- Job: in a drone's landing gear, pass a leg's tipping moment from the end of a rail up to a sheet bulkhead.
- Datum: the rail's top, at its outer long edge; "in" runs across the 39 mm wide rail, "up" is square to it.
- Rail: two M4 screws come up through it, 5 and 23.5 mm in, 4 mm from the bulkhead's face. They reach 8 mm above the rail.
- Bulkhead: 2 mm sheet, square to the rail's length, with a 5.5 mm hole 3 mm in and 44 mm up.
- Keep clear of an air duct. Its corner is 18.2 mm in and 25.6 mm up. From there one face rises, leaning 17° outward; the other falls inward.
- Load: a hard landing puts about 1.0 kN on the bulkhead hole, across the rail.
- Dry, inside the hull. 200 a year.

The load acts 44 mm above the rail, so this is a short cantilever, and it should be wide at the foot. I cut it from 8 mm 6061 plate by laser: the whole shape is a flat outline, and 8 mm puts the M4 holes in the middle of the edge with 2 mm of metal on either side.

The foot is 28 mm wide and takes both rail screws in tapped holes 11 mm deep. At the foot, 1.0 kN × 44 mm gives about 50 MPa through the screw holes, against a yield near 240 MPa. Between 13 and 17 mm up the inner edge steps back, and then it leans outward beside the duct, with a little over 1 mm to spare at the duct's corner.

The upper hole is tapped M5, so the bulkhead's screw needs no nut behind it. Tumbling takes off the laser's burrs.

CAD program (CadQuery, mm):

```python
"""Rail post. Y runs up from the rail's top; the rail's outer edge is at X = 1, and "in" is toward -X."""

import cadquery as cq

SOCKET_SCREWS = [(x, y) for x in (-22, 22) for y in (-4, -22.5)]
RAIL = (-38, 1)
STAY_T, STAY_SCREW, STAY_R = 8, (-2, 44), 6  # a post on each end of the rail takes the leg's moment up the bulkhead


def rounded(points, radii, thickness):
    """A polygonal plate, centred on XY, with a radius for each corner."""
    plate = cq.Workplane("XY").polyline(points).close().extrude(thickness / 2, both=True)
    for point, r in zip(points, radii):
        if r:
            plate = plate.edges(cq.selectors.NearestToPointSelector((*point, 0))).fillet(r)
    return plate


POST_FEET = [(y, 0) for x, y in SOCKET_SCREWS if x > 0]


def post_plate():
    """Across the rail, and up from its top; it stands clear of the fan duct."""
    (y, z), inner = STAY_SCREW, SOCKET_SCREWS[1][1] - 4.5
    points = [(inner, 0), (RAIL[1], 0), (y + STAY_R, z + STAY_R), (y - STAY_R + 1, z + STAY_R), (inner + 8, 17), (inner, 13)]
    return rounded(points, [0, 0, 5, 5, 5, 3], STAY_T)


post = (
    post_plate()
    .cut(cq.Workplane("XY").moveTo(*STAY_SCREW).circle(2.5).extrude(STAY_T / 2, both=True))
    .cut(cq.Workplane("XZ").pushPoints(POST_FEET).circle(2).extrude(-11))
)

result = post
```
